This is the base of a hand-operated lettuce cutter. Datum: centre of its top face; x across, y to the rear, z up; mm.

- A blade cartridge, 212 square, lies on top. It presses down with 550 N along a band 89.5 to 101.5 from the centre on all four sides. Cut pieces fall through the middle.
- Two Ø6 studs locate it, 6 proud, at (98.5, −98.5) and (−78, 99).
- Ø12.7 guide rods stand at (±127, 0), each tilted by up to 6.5 N·m and held by a Ø4 cross pin at z 13. A spring clip lies flat round each rod at z 28, level with the cartridge's top, and hooks under an edge at x ±140, z −7.5. A rubber ring on each clip stops the push block and presses down with up to 275 N.
- Two links, 17.7 apart inside, pull up 345 N on an Ø8 pin at (0, 147, −16).
- Four legs meet faces at x ±111 with M8 bolts at y ±88, z −23, and push up at z −38.
- Wet, acid food; washed by hand.
- 3,000 a year.

One piece has to tie cartridge, rods, links and legs together, so I cast it in aluminium A356 in a steel die and machine only the faces and holes that locate something.

The opening is 179 mm square at the top, so a ledge backs the whole loaded band. Below 4 mm the wall flares out to about 201 mm and the pieces fall clear. The chute's corners have a 42 mm radius for the sake of the leg bolts: their holes run 17 mm in from x 111, to x 94, and would break through a square corner. As drawn, about 2 mm of wall is left.

Each rod stands in a solid Ø25 boss. Its socket is 33 mm deep and 0.03 mm under the rod's size, with a 6 mm vent that also admits a drift. The boss is faced at z 28 for the clip, and a bracket under it forms the 45° catch.

The lug is milled to 17 mm, which leaves 0.35 mm beside each link. Its bending stress is under 5 MPa.

CAD program (FreeCAD, mm):

```python
"""Frame."""

import FreeCAD as App
import Part
from FreeCAD import Vector
from math import radians, tan

DRAFT, STOCK, EDGE_R, BLEND_R = 2, 1, 2, 1.5
SLOPE = tan(radians(DRAFT))
FRAME, FRAME_H, FRAME_R = 226, 38, 5
LEDGE, LEDGE_R, LEDGE_H, FLARE_H = 179, 6, 4, 14  # a ledge round the chute carries the blade retainers and covers their screws
CHUTE, CHUTE_R = 200, 42  # its corners keep the leg bolts' threads out of the food
DECK = -0.5  # the cast top, just under the milled seat
NOSE_X, NOSE_H, RAMP_Z, BRACKET_W, GUSSET_GAP = 140, 10, -7.5, 29, 18
RIM_X = 97  # outside this step the underside is milled for the legs' shoulders
BOSS_D, BOSS_H = 25, 28  # faced level with the cartridge's top, so that it backs the clip and the rubber ring on it
LUG_W, LUG_H, LUG_END, LUG_RISE, LUG_Y, LUG_Z, LUG_FLAT = 17, 29, 160, 12, 147, -16, 130
PAD_X, PAD_Y, PAD_W, PAD_H, RUN_OUT_R = 111, 83.5, 40, 29.5, 10  # leg seats
BOLT_D = 8
BOLT_Y = 88
BOLT_Z = -23
BOLT_DEPTH, BOLT_CORE_D, BOLT_CORE_DEPTH = 15, 6.8, 17  # thread and tap drill, whose point stops short of the chute
EAR_STUD = (98.5, -98.5)
KEY_STUD = (-78, 99)  # under the cartridge's wall, so that it seats one way only
STUD_D = 6
STUD_DEPTH = 10
STUDS = [EAR_STUD, KEY_STUD]
ROD_X = 127
ROD_D = 12.7
SOCKET_D = ROD_D - 0.03
SOCKET_Z = -5
VENT_D = 6  # lets the air out, and a drift in to change the rod
RODS = [(-ROD_X, 0), (ROD_X, 0)]
ROD_PIN_D = 4
ROD_PIN_Z = 13
HOLDER = 212
HOLDER_R = 3
PIVOT_HOLE = 8


def rect(width, height, x=0):
    w, h = width / 2, height / 2
    return [(x - w, -h), (x + w, -h), (x + w, h), (x - w, h)]


def rounded_wire(points, r, z, inset=0):
    """Round the square corners of an anticlockwise outline, then offset it inwards."""
    arcs = []
    for i, (x, y) in enumerate(points):
        corner = Vector(x, y, z)
        before = Vector(*points[i - 1], z)
        after = Vector(*points[(i + 1) % len(points)], z)
        come = (corner - before).normalize()
        go = (after - corner).normalize()
        centre = corner + (go - come) * r
        # outer corners tighten with the inset, inner ones open up
        radius = r - inset if come.cross(go).z > 0 else r + inset
        arcs.append((
            centre - go * radius,
            centre + (come - go).normalize() * radius,
            centre + come * radius,
        ))
    edges = []
    for i, (start, middle, end) in enumerate(arcs):
        edges.append(Part.Arc(start, middle, end).toShape())
        edges.append(Part.LineSegment(end, arcs[(i + 1) % len(arcs)][0]).toShape())
    return Part.Wire(edges)


def drafted(points, r, z, height):
    """Solid from z to z + height, narrowing by the draft on the way."""
    return Part.makeLoft(
        [rounded_wire(points, r, z), rounded_wire(points, r, z + height, abs(height) * SLOPE)],
        True,
        True,
    )


def fillet_at(shape, z, r):
    """Fillet the edges that lie at height z."""
    edges = [e for e in shape.Edges if all(abs(v.Z - z) < 1e-4 for v in e.Vertexes)]
    return shape.makeFillet(r, edges)


def prism(points, direction):
    return Part.Face(Part.makePolygon(points + points[:1])).extrude(direction)


def slot(x, y, length, d, z, height):
    """Upright slot cutter, long in y."""
    r = d / 2
    s = length / 2 - r
    wire = Part.Wire([
        Part.LineSegment(Vector(x + r, y - s, z), Vector(x + r, y + s, z)).toShape(),
        Part.Arc(Vector(x + r, y + s, z), Vector(x, y + s + r, z), Vector(x - r, y + s, z)).toShape(),
        Part.LineSegment(Vector(x - r, y + s, z), Vector(x - r, y - s, z)).toShape(),
        Part.Arc(Vector(x - r, y - s, z), Vector(x, y - s - r, z), Vector(x + r, y - s, z)).toShape(),
    ])
    return Part.Face(wire).extrude(Vector(0, 0, height))


def mirror_x(shape):
    return shape.mirror(Vector(0, 0, 0), Vector(1, 0, 0))


def frame_casting():
    f = FRAME / 2
    b = BRACKET_W / 2
    w = LUG_W / 2 + 2 * STOCK
    end = LUG_END + 2 * STOCK
    plan = [
        (-f, -f), (f, -f),
        (f, -b), (NOSE_X, -b), (NOSE_X, b), (f, b),
        (f, f),
        (w, f), (w, end), (-w, end), (-w, f),
        (-f, f),
        (-f, b), (-NOSE_X, b), (-NOSE_X, -b), (-f, -b),
    ]
    body = drafted(plan, FRAME_R, DECK, -FRAME_H - DECK - STOCK)
    body = fillet_at(body, DECK, EDGE_R)
    body = fillet_at(body, -FRAME_H - STOCK, EDGE_R + STOCK)

    # sloping undersides of the brackets and the lug
    ramp = prism(
        [
            Vector(NOSE_X + FRAME_H, -FRAME, RAMP_Z + FRAME_H),
            Vector(NOSE_X - FRAME_H, -FRAME, RAMP_Z - FRAME_H),
            Vector(NOSE_X + FRAME_H, -FRAME, RAMP_Z - FRAME_H),
        ],
        Vector(0, 2 * FRAME, 0),
    )
    rise = FRAME / 2 * tan(radians(LUG_RISE))
    lug_ramp = prism(
        [
            Vector(-FRAME, 0, -FRAME_H - rise),
            Vector(-FRAME, FRAME, -FRAME_H + rise),
            Vector(-FRAME, FRAME, -FRAME_H - rise),
        ],
        Vector(2 * FRAME, 0, 0),
    )
    body = body.cut(ramp).cut(mirror_x(ramp)).cut(lug_ramp)

    pocket = drafted(
        rect(2 * BRACKET_W, GUSSET_GAP, FRAME / 2 + BRACKET_W), FRAME_R, -FRAME_H, FRAME_H - NOSE_H
    )
    pocket = fillet_at(pocket, -NOSE_H, BLEND_R)
    body = body.cut(pocket).cut(mirror_x(pocket))

    seat = drafted(rect(HOLDER, HOLDER), HOLDER_R, DECK, STOCK - DECK)
    body = body.fuse(seat)
    height = BOSS_H + STOCK - DECK + EDGE_R
    for x, y in RODS:
        boss = Part.makeCone(
            BOSS_D / 2, BOSS_D / 2 - SLOPE * height, height, Vector(x, y, DECK - EDGE_R)
        )
        body = body.fuse(fillet_at(boss, BOSS_H + STOCK, BLEND_R))

    sections = [
        rounded_wire(rect(width - 2 * SLOPE * z, width - 2 * SLOPE * z), r - SLOPE * z, z)
        for z, width, r in (
            (STOCK, LEDGE, LEDGE_R),
            (-LEDGE_H, LEDGE, LEDGE_R),
            (-LEDGE_H - FLARE_H, CHUTE, CHUTE_R),
            (-FRAME_H - STOCK, CHUTE, CHUTE_R),
        )
    ]
    chute = Part.makeLoft(sections, True, True)
    return body.cut(chute)


# milled faces: seat, bosses, rim and lug end
seat_mill = Part.makeBox(FRAME, FRAME, 2 * STOCK, Vector(-FRAME / 2, -FRAME / 2, 0))
boss_mill = Part.makeBox(2 * NOSE_X, FRAME, 2 * STOCK, Vector(-NOSE_X, -FRAME / 2, BOSS_H))
rim_mill = Part.makeBox(
    NOSE_X - RIM_X, FRAME, 2 * STOCK, Vector(RIM_X, -FRAME / 2, -FRAME_H - 2 * STOCK)
)
lug_mill = Part.makeBox(FRAME, 4 * STOCK, 2 * FRAME_H, Vector(-FRAME / 2, LUG_END, -FRAME_H))
frame = frame_casting()
for mill in (seat_mill, boss_mill, rim_mill, mirror_x(rim_mill), lug_mill):
    frame = frame.cut(mill)

for side in (-1, 1):
    for y in (-PAD_Y, PAD_Y):
        leg_seat = slot(
            side * (PAD_X + RUN_OUT_R), y, PAD_W + 2 * RUN_OUT_R, 2 * RUN_OUT_R, -FRAME_H, PAD_H
        )
        frame = frame.cut(leg_seat)
    lug_side = slot(
        side * (LUG_W / 2 + RUN_OUT_R),
        LUG_END,
        2 * (LUG_END - LUG_FLAT) + 2 * RUN_OUT_R,
        2 * RUN_OUT_R,
        -LUG_H,
        LUG_H,
    )
    frame = frame.cut(lug_side)

for x, y in RODS:
    frame = frame.cut(Part.makeCylinder(SOCKET_D / 2, BOSS_H - SOCKET_Z, Vector(x, y, SOCKET_Z)))
    frame = frame.cut(Part.makeCylinder(VENT_D / 2, FRAME_H, Vector(x, y, -FRAME_H)))
for x, y in STUDS:
    frame = frame.cut(
        Part.makeCylinder(STUD_D / 2, STUD_DEPTH + 1, Vector(x, y, -STUD_DEPTH - 1))
    )
for y, z, d in ((0, ROD_PIN_Z, ROD_PIN_D), (LUG_Y, LUG_Z, PIVOT_HOLE)):
    frame = frame.cut(Part.makeCylinder(d / 2, 2 * FRAME, Vector(-FRAME, y, z), Vector(1, 0, 0)))
for side in (-1, 1):
    for y in (-BOLT_Y, BOLT_Y):
        for d, depth in ((BOLT_D, BOLT_DEPTH), (BOLT_CORE_D, BOLT_CORE_DEPTH)):
            frame = frame.cut(
                Part.makeCylinder(d / 2, depth, Vector(side * PAD_X, y, BOLT_Z), Vector(-side, 0, 0))
            )

result = frame.removeSplitter()
Part.show(result)
```
